- Housing of a hydraulic relief cartridge; 10,000 a year.
- Datum: the manifold's seat face. Up is out of the manifold.
- Manifold: 7/8-14 UNF below the datum, with a 19.18 × 2.46 O-ring directly under the face. Tightened to 41 Nm with a 1 inch spanner.
- Cage, from below: M17 × 1 thread from 12.9 to 7.1 under the datum; 15.97 centring band from 4.3 to 1.3 under it.
- Stop sleeve above the cage: 15.94 diameter, needs a ledge at +31.95. The cage clamps it there with 7 kN.
- Adjuster, fitted from below: 13.42 head with an O-ring 14.1 across before it is squeezed, moving between +31.95 and +44.95, where it must stop; M12 × 1.25 shank above.
- Locknut, 18.8 bearing face, seats at +57.2.
- Oil at 289 bar inside; rain and washing outside.

The spanner fixes 25.4 across flats, so I turn the body from hexagon bar in 11SMnPb30 and mill nothing. It carries no sliding seat and can stay soft; zinc covers the outside.

Every piece inside the body enters from below, so the bores step down from that end: 17 thread, 16, 13.5, then the M12 thread, tapped from the top. The step at +44.95 holds the adjuster's head in. A 14.1 lead-in, 1 mm long, lets its O-ring enter.

The O-ring needs a neck, 19.6 diameter and 2.6 wide, and this section carries the whole load: π/4 × (19.6² − 16²) = 101 mm². Clamping gives 7 kN, 41 Nm gives 9.2 kN and 289 bar on the 16 bore gives 5.8 kN. Together that is 219 MPa, which cold-drawn bar bears. The 16 bore leaves the cage's band 0.03 of play.

CAD program (FreeCAD, mm):

```python
"""Body."""

import FreeCAD as App
import Part
from FreeCAD import Vector
from math import cos, radians, sin, tan

MOUNT_D = 22.23
MOUNT_L = 14.5
SHOULDER = 31.5  # datum above the cage's lower end, from which STOP_Z, NUT_Z and SCREW_Z count
EDGE = 0.3
NECK_D = 19.6
NECK_W = 2.6
CAGE_L = 30.5
CAGE_THREAD_D = 17
FLANGE_T = 1.5
SCREW_D = 12
HEAD_L = 6.5
SET_TRAVEL = 3.25  # each way from 150 bar, about five turns in all
BODY_AF, BODY_D, BODY_TOP, SHOULDER_EDGE = 25.4, 25.3, 57.2, 0.1
HEX_FROM, HEX_TO, HEX_SLOPE = 9.5, 44, 20
ROUND_TO, COLLAR_FROM, COLLAR_D, COLLAR_CHAMFER = 52.5, 53.5, 22.4, 0.5
COLLAR_GROOVES, COLLAR_GROOVE_D = ((COLLAR_FROM, 0.5), (55.1, 0.4)), 21.4  # lower side, width
CAGE_BORE_D, CAGE_TAP_L = 16, 9.5
BORE_D, BORE_LEAD_D, BORE_LEAD_L, SCREW_TAP_L = 13.5, 14.1, 1, 12.25
STOP_Z = CAGE_L + FLANGE_T
NUT_Z = SHOULDER + BODY_TOP
SCREW_Z = NUT_Z - SCREW_TAP_L - SET_TRAVEL - HEAD_L
STOP_L = SCREW_Z - SET_TRAVEL - STOP_Z
LEDGE = STOP_Z + STOP_L - SHOULDER
BORE_END = BODY_TOP - SCREW_TAP_L
BODY_CORNER_D = BODY_AF / cos(radians(30))
BLANK_D = BODY_CORNER_D + 2  # clear of the hexagon's corners


def rise(d0, d1, angle=45):
    """Height of a cone between two diameters, its angle taken from the flat."""
    return abs(d1 - d0) / 2 * tan(radians(angle))


HEX_RISE = rise(BODY_D, BLANK_D, HEX_SLOPE)
BODY_LOWER = [(NECK_D, -MOUNT_L), (MOUNT_D, -MOUNT_L + rise(NECK_D, MOUNT_D)),
              (MOUNT_D, -NECK_W - rise(NECK_D, MOUNT_D)), (NECK_D, -NECK_W), (NECK_D, 0),
              (BODY_D - 2 * SHOULDER_EDGE, 0), (BODY_D, SHOULDER_EDGE),
              (BODY_D, HEX_FROM), (BLANK_D, HEX_FROM + HEX_RISE)]
BODY_UPPER = [(BLANK_D, HEX_TO - HEX_RISE), (BODY_D, HEX_TO), (BODY_D, ROUND_TO)]
for z, width in COLLAR_GROOVES:
    BODY_UPPER += [(COLLAR_D, z), (COLLAR_GROOVE_D, z),
                   (COLLAR_GROOVE_D, z + width), (COLLAR_D, z + width)]
BODY_UPPER += [(COLLAR_D, BODY_TOP - COLLAR_CHAMFER), (COLLAR_D - 2 * COLLAR_CHAMFER, BODY_TOP)]
BODY_INSIDE = [(CAGE_THREAD_D + 2 * EDGE, -MOUNT_L), (CAGE_THREAD_D, EDGE - MOUNT_L), (CAGE_THREAD_D, CAGE_TAP_L - MOUNT_L),
               (CAGE_BORE_D, CAGE_TAP_L - MOUNT_L), (CAGE_BORE_D, LEDGE), (BORE_LEAD_D, LEDGE),
               (BORE_D, LEDGE + BORE_LEAD_L), (BORE_D, BORE_END), (SCREW_D, BORE_END),
               (SCREW_D, BODY_TOP - EDGE), (SCREW_D + 2 * EDGE, BODY_TOP)]

outline = BODY_LOWER + BODY_UPPER + BODY_INSIDE[::-1]
points = [Vector(d / 2, 0, z) for d, z in outline]
section = Part.Face(Part.makePolygon(points + points[:1]))
body = section.revolve(Vector(0, 0, 0), Vector(0, 0, 1), 360)

# The hexagon runs past both ends of the body
corners = [Vector(BODY_CORNER_D / 2 * cos(radians(a)), BODY_CORNER_D / 2 * sin(radians(a)), -BODY_TOP)
           for a in range(0, 360, 60)]
hexagon = Part.Face(Part.makePolygon(corners + corners[:1])).extrude(Vector(0, 0, 3 * BODY_TOP))

result = body.common(hexagon)
Part.show(result)
```
